The wheel legs of an orchard cart swing on plain plastic bushes of 14.04 mm bore, and this sleeve is the pin that they turn on. An M10 screw runs through it and clamps it between two bracket cheeks that stand 92 mm apart and can be drawn in slightly; between them sit a link and its bush flanges, together 90.4 mm wide, which must stay free to swing. At some pivots a damper eye 16 mm wide also sits in the middle and pushes with up to 3.7 kN when a wheel hits a ridge. Mud and water reach it, and 1,200 are needed a year.

Length comes first: 91.4 mm. That is 1 mm more than link and flanges, so the screw clamps the sleeve and not the link, and 0.6 mm less than the gap, so it slips in by hand.

The outside is 13.94 mm, which leaves 0.1 mm in the bushes. A 10.2 mm bore passes the screw and leaves a wall of 1.9 mm. Taken as a beam between the cheeks, it sees 3,700 x 0.0914 / 4 = 85 N m from the damper, and 445 MPa. Mild steel would bend, so it is 42CrMo4, bought quenched and tempered: a bar this thin then yields at about 900 MPa, while annealed it would give at about 420 and bend too.

It is turned from bar against a centre, since a bar this slender would spring away from the tool. The bore is drilled from both ends to keep it straight over nine diameters. Nickel plating keeps rust from roughening the surface that the bushes rub on, and 0.5 mm chamfers lead it into them.

The part in OpenSCAD (millimetres):

```openscad
// Pivot sleeve.

$fn = 96;

PIVOT = 14;
PIVOT_PLAY = 0.06;
PIVOT_HOLE = 10.2;
BRACKET_W = 100;
BRACKET_T = 4;
CHEEK_PLAY = 0.6;
PIVOT_L = BRACKET_W - 2 * BRACKET_T - CHEEK_PLAY;
LEAD = 0.5;  // lead-in chamfers
PIVOT_R = (PIVOT - PIVOT_PLAY) / 2;
PIVOT_EDGE = LEAD;
eps = 0.01;

// Upright cylinder with both rims chamfered
module chamfered_cylinder(r, h, c) {
    rotate_extrude()
        polygon([
            [0, 0], [r - c, 0], [r, c],
            [r, h - c], [r - c, h], [0, h]
        ]);
}

difference() {
    chamfered_cylinder(PIVOT_R, PIVOT_L, PIVOT_EDGE);
    translate([0, 0, -eps])
        cylinder(d = PIVOT_HOLE, h = PIVOT_L + 2 * eps);
}
```
